An encoder cover on the back of a motor has to keep out dust and splashing water at up to about 100 °C. The cover's rim is 80 mm across with a wall of about 3.5 mm. It fits round a pilot 62.96 mm in diameter, and metal stops hold the joint open by 0.8 mm. These are the cover's screw bosses, about 11.5 mm across: they are level with the rim, but reach in over the pilot and seat on its end. Four M3 screws pass through at a radius of 35 mm, 36 degrees above and below the horizontal on both sides. Fill this joint so that it seals and can be opened again for service; 4,000 a year.

The stops fix the gap, so thickness alone sets the squeeze. A 1 mm sheet in a gap of 0.8 mm is pressed by 20%, however hard the screws are tightened. Ordinary 1 mm sheet can be 0.2 mm thinner, which would leave no squeeze at all, so the sheet must be ordered to 1 ±0.1 mm. The squeeze then stays between 11% and 27%.

The seal follows the cover's rim: a ring 80 mm outside and 72 mm inside. A strip 4 mm wide matches the wall and asks less of the small screws than a full disc would. The screws lie just inside the rim, so the ring has an ear at each, with a 3.4 mm hole and rubber all round it. The ears are trimmed to a 63.4 mm circle to clear the pilot. With screws through them, they also hold the soft ring in place as the cover goes on.

NBR seals well and comes as sheet, although 100 °C is about its limit. A flat outline needs only a steel-rule die, cheap enough for this volume.

CAD program (FreeCAD, mm):

```python
"""Cover gasket."""

from math import cos, radians, sin

import FreeCAD as App
import Part
from FreeCAD import Vector

CLEARANCE = {2.5: 2.9, 3: 3.4, 4: 4.5, 5: 5.5, 6: 6.6}
COVER_PILOT_D = 63
GASKET_T = 1
COVER_D = 80
COVER_SCREW_R = 35
COVER_SCREW_ANGLE = 36


def polar(radius, angle):
    return Vector(radius * cos(radians(angle)), radius * sin(radians(angle)), 0)


COVER_ANGLES = (COVER_SCREW_ANGLE, 180 - COVER_SCREW_ANGLE, 180 + COVER_SCREW_ANGLE, -COVER_SCREW_ANGLE)
COVER_HOLES = [polar(COVER_SCREW_R, angle) for angle in COVER_ANGLES]
GASKET_BORE = 2 * COVER_SCREW_R + 2


def gasket_opening():
    # turned so that the bore's seam line falls inside a screw lug
    bore = Part.makeCylinder(GASKET_BORE / 2, GASKET_T).rotated(Vector(0, 0, 0), Vector(0, 0, 1), COVER_SCREW_ANGLE)
    lugs = [Part.makeCylinder(4.8, GASKET_T, point) for point in COVER_HOLES]
    pilot = Part.makeCylinder(COVER_PILOT_D / 2 + 0.2, GASKET_T)
    return bore.cut(lugs).fuse(pilot).removeSplitter()


gasket = Part.makeCylinder(COVER_D / 2, GASKET_T)
gasket = gasket.cut(gasket_opening())
gasket = gasket.cut([Part.makeCylinder(CLEARANCE[3] / 2, GASKET_T, point) for point in COVER_HOLES])

result = gasket.removeSplitter()
Part.show(result)
```
